- Outer half of a magnetic coupling: a motor turns it round a fixed sealing can.
- Datum: the motor's mounting face, distances along the shaft.
- Shaft 4 mm, with a flat from 3 to 9.5 mm.
- Motor screw heads reach out to 5 mm, between 8.2 and 13.8 mm radius.
- Magnet ring, 25 mm outside, 19 mm inside and 11 mm long, to sit from 14 to 25 mm.
- The can is 17.6 mm across and begins at 11 mm. The wall behind it is at 27 mm.
- Standoffs leave 22 mm of radius free.
- Torque 0.06 N m at most from the motor; speed 4,200 rpm.
- Dry, but the hull can be damp when opened. One per vehicle, five vehicles a year.

Steel behind the magnets closes their field, which a light alloy would not do. Free-cutting steel turns easily, and a thin nickel coat keeps rust off.

The hub is a cup on a small boss. The boss, 12 mm across and 5 mm long, passes between the motor's screw heads, and the cup starts 3 mm beyond them. Its wall gives an M3 set screw 4 mm of thread above the shaft's flat, ample for 0.06 N m.

The cup is 28 mm across. A 25.1 mm seat takes the glued magnet ring, and a shoulder sets its depth. The wall outside it is 1.45 mm. The cup's floor ends 1 mm before the can, the ring runs 0.7 mm clear of it all round, and the open end stops 2 mm short of the wall.

The part in CadQuery (millimetres):

```python
"""Driving hub. x runs along the shaft, away from the motor; x = 0 is the boss's end face, 3 mm beyond the motor's mounting face."""

import cadquery as cq

CAP_X = 240
CAP_FLANGE = 3
CAP_PLATE = 10
TUBE_L = 290
TUBE_X = CAP_X + CAP_FLANGE
REAR_X = TUBE_X + TUBE_L + CAP_FLANGE
REAR_FLOOR = REAR_X - CAP_PLATE
STANDOFF_L = 25
MOTOR_X = REAR_FLOOR - STANDOFF_L - 2
DRIVING_HUB_X, DRIVING_SCREW_X, MAGNET_X, MAGNET_L = MOTOR_X + 3, 2.5, 513, 11

DRIVING_HUB_L = MAGNET_X + MAGNET_L - DRIVING_HUB_X
DRIVING_HUB_OUTSIDE = [(0, 5.7), (0.3, 6), (5, 6), (5, 13.5), (5.5, 14), (DRIVING_HUB_L - 0.3, 14), (DRIVING_HUB_L, 13.7)]
DRIVING_HUB_INSIDE = [(0, 2.01), (7, 2.01), (7, 11), (DRIVING_HUB_L - MAGNET_L, 11), (DRIVING_HUB_L - MAGNET_L, 12.55), (DRIVING_HUB_L - 0.3, 12.55),
                      (DRIVING_HUB_L, 12.85)]

hub = (
    cq.Workplane("XY")
    .polyline(DRIVING_HUB_OUTSIDE + DRIVING_HUB_INSIDE[::-1])
    .close()
    .revolve(360, (0, 0, 0), (1, 0, 0))
)

# M3 screw hole, from the bore out through the +z side of the boss
screw_hole = cq.Workplane("XY", origin=(DRIVING_SCREW_X, 0, 0)).circle(3 / 2).extrude(7)

result = hub.cut(screw_hole)
```
